- Job: hold two switchable magnet cells on a hull and rock with them on a fixed rod.
- Datum: the hull under the unit's middle; x along the rod, away from the foot; z off the hull.
- Rod: 12 mm, at z = 70, held at its foot end only.
- Cells: steel plates 6 × 80 mm at x = ±3.3 and ±39.7, soles at z = 0.25. Coils, 30 mm across, at x = ±21.5, z = 17.5. Magnet rods, 15 mm across, on both sides of each coil at y = ±22, z = 10. All are potted in place.
- Two 4 mm tie rods at y = ±35.5, z = 7.
- A 6 mm lead enters at each y end, at z = 18.6. A saddle, 9 × 10 × 7 mm, under an M5 × 20 screw clamps it at y = ±63.
- Springs, 12 mm, push up at x = -73, y = ±40, z = 58. Lugs below them, top z = 39, must stop the tilt at ±6°.
- End covers: M3 screws at x = ±11, y = ±79, z = 48. Each cover also has two tongues, 7 mm wide and 9 mm high, which reach 12 mm into the body at x = ±43.5, z = 14. An M3 screw through the outer flank holds one of them, at x = 49, y = ±63, z = 14.
- Load: at most 1.4 kN of pull.
- Sea water, 180 a year.

Pocket, ribs, cable ducts and spring arms in one piece would need a complex mould. At 180 a year, with changes likely, I print it in PETG, which takes up little water. It stands on its skirt, with walls and ribs upright. The floor under the ribs, the pocket's roof, the windows' long top edges, only 26° from level, the noses at the ends, the lugs for the covers' screws and the spring arms overhang, so they need supports. All of these can be reached from below, from outside or from above between the ribs.

Six ribs, 4.5 mm thick at 16.5 mm pitch, carry the rod in 12.3 mm holes. Shared evenly, 1.4 kN gives 1,400/(6 × 4.5 × 12) = 4.3 MPa there. Windows lighten the ribs and leave 10 mm posts under the rod, which see 1,400/(6 × 4.5 × 10) = 5.2 MPa across their printed layers. But the rod is held at one end only, so it bends, and the inner ribs take more than their sixth; all of it on one rib would be 1,400/(4.5 × 12) = 26 MPa in the hole and 1,400/(4.5 × 10) = 31 MPa in its post, which could part the layers. So a first print must hold 1.4 kN on its rod before the batch is made.

The pocket is open below, so the body is lowered over the finished cells and then potted. It is 62 mm wide, with an arched roof 1 mm outside the coils. Slots leave the steel plates 0.6 mm a side.

Two arms reach inward to the springs, each with a peg that keeps its spring in place. Corbels under them meet the lugs at 6°. At each end a block guides the lead and takes its clamp, so that a tug never reaches the coil.

CAD program (CadQuery, mm):

```python
"""Magnet body."""

import math
import cadquery as cq

PAD_TILT = 6
CLEAR = {3: 3.4, 4: 4.5, 5: 5.5, 6: 6.6, 10: 10.2}
FLANGE_T = 5
RIM_Z = 34
AXLE_Z = 70
AXLE_D = 12
SPRING_R = 112
SPRING_SIDE = 40
SPRING_D = 12
LUG_W = 16
SHELF_Z = 58
SHELF_TOP = 63
STOP_Y = SPRING_SIDE + LUG_W / 2
STOP_Z = AXLE_Z - (AXLE_Z - RIM_Z - FLANGE_T - STOP_Y * math.sin(math.radians(PAD_TILT))) / math.cos(math.radians(PAD_TILT))
PAD_R, PAD_W, PAD_L, RIBS, RIB_PITCH, RIB_T = 185, 98, 142, 6, 16.5, 4.5
RIB_X = [(k - (RIBS - 1) / 2) * RIB_PITCH for k in range(RIBS)]
SKIRT_Z, FLOOR_Z, FLOOR_TOP, SHOULDER_Z, SKIN = 1.5, 23, 24.5, 48, 2
POLE_L, POLE_H, POLE_T, POLE_SHOULDER, POLE_END, POLE_CROWN, POLE_PLAY, GRIP_T = 80, 19, 6, 48, 9, 23, 0.6, 0.25
ROD_L = 32
ROD_SEAT = 0.8
CORE_Z = 17.5
COIL_D = 30
CELL_X, CELL_GAP = 21.5, ROD_L - 2 * ROD_SEAT
POLE_X = [cell * CELL_X + side * (CELL_GAP + POLE_T) / 2 for cell in (-1, 1) for side in (-1, 1)]
POT_L, VAULT_D = 2 * POLE_X[-1] + POLE_T + 2 * POLE_PLAY, COIL_D + 2
POT_W = 62
COLLAR_D = 8
COLLAR_Y = 52
LEAD_Z = 18.6
LEAD_HOLE = 6.6
TIE_Y = 35.5
TIE_Z = 7
TIE_D = 4
GRIP_Y = 63
GRIP_SCREW_L = 20
SADDLE = (9, 10, 7)
GRIP_SCREW_Z = LEAD_Z + SADDLE[2] + GRIP_SCREW_L
GRIP_TOP = GRIP_SCREW_Z - 1.2  # the screw's head stays clear, so that its tip clamps
NOSE_TOP = 8.5
CAP_SCREW = (11, 79)
LUG_T = 6
FLANK_SCREW = (63, 14)  # along and up
TONGUE, TONGUE_X = (7, 12, 9), PAD_W / 2 - SKIN
NOSE_PLAN = ((47, 82), (17, 106))  # half width and length, at shoulder and tip


def level(z):
    return cq.Workplane("XY", origin=(0, 0, z))


def across(x):
    return cq.Workplane("YZ", origin=(x, 0, 0))


def both_ends(y):
    return [(0, y), (0, -y)]


def prow(plan):
    """Outline of a plough-shaped end, from the end wall of the magnet body."""
    (wide, shoulder), (narrow, tip) = plan
    half = [(wide, PAD_L / 2), (wide, shoulder), (narrow, tip)]
    points = half + [(-x, y) for x, y in half[::-1]]
    return cq.Sketch().polygon(points + points[:1]).vertices("not <Y").fillet(4)


def pole_room(wider, thick):
    half = [(POLE_L / 2 + wider, GRIP_T), (POLE_L / 2 + wider, GRIP_T + POLE_END + wider), (POLE_SHOULDER / 2, GRIP_T + POLE_H + wider)]
    side = across(-thick / 2).polyline(half + [(-y, z) for y, z in half[::-1]]).close().extrude(thick)
    crown = across(-thick / 2).center(0, CORE_Z).circle(POLE_CROWN / 2).extrude(thick)
    return side.union(crown)


def cell_room(wall=0):  # what is potted, with a vault over the coils
    length, r = POT_L + 2 * wall, VAULT_D / 2 + wall
    vault = (
        across(-length / 2)
        .moveTo(-r, CORE_Z)
        .threePointArc((0, CORE_Z + r), (r, CORE_Z))
        .close()
        .extrude(length)
    )
    return level(SKIRT_Z).rect(length, POT_W + 2 * wall).extrude(FLOOR_Z - SKIRT_Z).union(vault)


half, inner, seat = PAD_L / 2, PAD_W - 2 * SKIN, SPRING_R - PAD_R
windows = (
    across(-RIB_T)
    .polyline([(5, FLOOR_TOP + 3), (56, FLOOR_TOP + 3), (56, 46), (15, 66), (5, 57)])
    .close()
    .extrude(2 * RIB_T)
    .edges("|X")
    .fillet(4)
)
rib = (
    across(-RIB_T / 2)
    .polyline([(-half, FLOOR_Z), (half, FLOOR_Z), (half, SHOULDER_Z), (0, AXLE_Z + 13), (-half, SHOULDER_Z)])
    .close()
    .extrude(RIB_T)
    .edges(">Z")
    .fillet(12)
    .cut(windows)
    .cut(windows.mirror("XZ"))
)

body = (
    level(SKIRT_Z).rect(PAD_W, PAD_L).extrude(FLOOR_TOP - SKIRT_Z)
    .cut(level(SKIRT_Z).rect(inner, PAD_L - 2 * SKIN).extrude(FLOOR_Z - SKIRT_Z))
    .union(level(SKIRT_Z).rect(inner, POT_W + 2 * SKIN).extrude(FLOOR_Z - SKIRT_Z))
    .union(cell_room(SKIN))
)
for x in RIB_X:
    body = body.union(rib.translate((x, 0, 0)))
body = body.cut(cell_room())

nose = level(NOSE_TOP - SKIN).placeSketch(prow(NOSE_PLAN)).extrude(SKIN)
body = body.union(nose).union(nose.mirror("XZ"))
body = body.union(
    level(FLOOR_Z).pushPoints(both_ends(half - SKIN / 2)).rect(RIB_X[-1] * 2 + RIB_T, SKIN).extrude(SHOULDER_Z - FLOOR_Z)
)

# spacers between the poles
ties = [(TIE_Y, TIE_Z), (-TIE_Y, TIE_Z)]
body = body.union(level(SKIRT_Z).pushPoints(both_ends(TIE_Y)).rect(inner, 8.5).extrude(TIE_Z - SKIRT_Z))
body = body.union(across(-inner / 2).pushPoints(ties).circle(8.5 / 2).extrude(inner))

# the lead's duct and clamp
body = (
    body
    .union(level(SKIRT_Z).pushPoints(both_ends((POT_W / 2 + half) / 2)).rect(11, half - POT_W / 2).extrude(FLOOR_Z - SKIRT_Z))
    .union(
        level(SKIRT_Z).pushPoints(both_ends(GRIP_Y))
        .rect(RIB_PITCH - RIB_T + 0.5, SADDLE[1] + 2 * SKIN).extrude(GRIP_TOP - SKIRT_Z)
    )
    # the saddle slides in from the end
    .cut(
        level(LEAD_Z).pushPoints(both_ends(GRIP_Y + SADDLE[1] / 2 - 0.5 * 0))
        .rect(SADDLE[0] + 0.5, 2 * SADDLE[1]).extrude(SADDLE[2] + 1)
    )
    .cut(level(LEAD_Z).pushPoints(both_ends(GRIP_Y)).circle(CLEAR[5] / 2).extrude(GRIP_TOP - LEAD_Z))
    .cut(level(GRIP_TOP - 7).pushPoints(both_ends(GRIP_Y)).circle(6 / 2).extrude(7))
)
body = body.cut(across(-PAD_W / 2).pushPoints(ties).circle((TIE_D + 0.3) / 2).extrude(PAD_W))

# for the end cap's tongues
body = body.cut(
    level(FLANK_SCREW[1])
    .rarray(2 * (TONGUE_X - TONGUE[0] / 2 - 0.25), PAD_L, 2, 2)
    .box(TONGUE[0] + 0.5, 3 * SKIN, TONGUE[2] + 0.8)
)
for d, y in ((LEAD_HOLE, half), (COLLAR_D, COLLAR_Y)):
    body = body.cut(cq.Workplane("XZ", origin=(0, y, LEAD_Z)).circle(d / 2).extrude(2 * y))

lug_z = SHOULDER_Z - SKIN - LUG_T
body = (
    body
    .union(level(lug_z).rarray(2 * CAP_SCREW[0], 2 * (CAP_SCREW[1] - 2), 2, 2).rect(9, 13).extrude(LUG_T))
    .cut(level(lug_z).rarray(2 * CAP_SCREW[0], 2 * CAP_SCREW[1], 2, 2).circle(4 / 2).extrude(SHOULDER_Z - lug_z))
)
body = body.cut(
    across(PAD_W / 2 - SKIN)
    .pushPoints([(end * FLANK_SCREW[0], FLANK_SCREW[1]) for end in (1, -1)])
    .circle(CLEAR[3] / 2)
    .extrude(SKIN)
)
pole = pole_room(wider=0.4, thick=POLE_T + 2 * POLE_PLAY)
for x in POLE_X:
    body = body.cut(pole.translate((x, 0, 0)))

# two arms rest on the springs, and the corbels under them stop on the housing's lugs
springs = [(seat, -SPRING_SIDE), (seat, SPRING_SIDE)]
body = (
    body
    .union(level(SHELF_Z).pushPoints(springs).circle(LUG_W / 2).extrude(SHELF_TOP - SHELF_Z))
    .union(
        level(SHELF_Z).center((seat + RIB_X[0]) / 2, 0).pushPoints(both_ends(SPRING_SIDE))
        .rect(RIB_X[0] - seat, LUG_W).extrude(SHELF_TOP - SHELF_Z)
    )
)
for y in (STOP_Y, RIB_T - STOP_Y):
    body = body.union(
        cq.Workplane("XZ", origin=(0, y, 0))
        .polyline([
            (seat + 8, STOP_Z), (-PAD_W / 2, STOP_Z), (-PAD_W / 2, FLOOR_TOP),
            (RIB_X[2], FLOOR_TOP), (RIB_X[0], SHELF_TOP), (seat + 8, SHELF_TOP),
        ])
        .close()
        .extrude(RIB_T)
    )
body = (
    body
    .union(level(SHOULDER_Z).center(RIB_X[0], 0).rect(RIB_T, 2 * STOP_Y).extrude(SHELF_TOP - SHOULDER_Z))
    .union(level(SHOULDER_Z).center(RIB_X[0], 0).rect(RIB_T, 52).extrude(20))
    .union(level(SHELF_Z - 3).pushPoints(springs).circle((SPRING_D - 4) / 2).extrude(3))
    .cut(across(-PAD_W / 2).center(0, AXLE_Z).circle((AXLE_D + 0.3) / 2).extrude(PAD_W))
)

# its length along x, as it lies on the printer's bed
result = body.rotate((0, 0, 0), (0, 0, 1), 90)
```
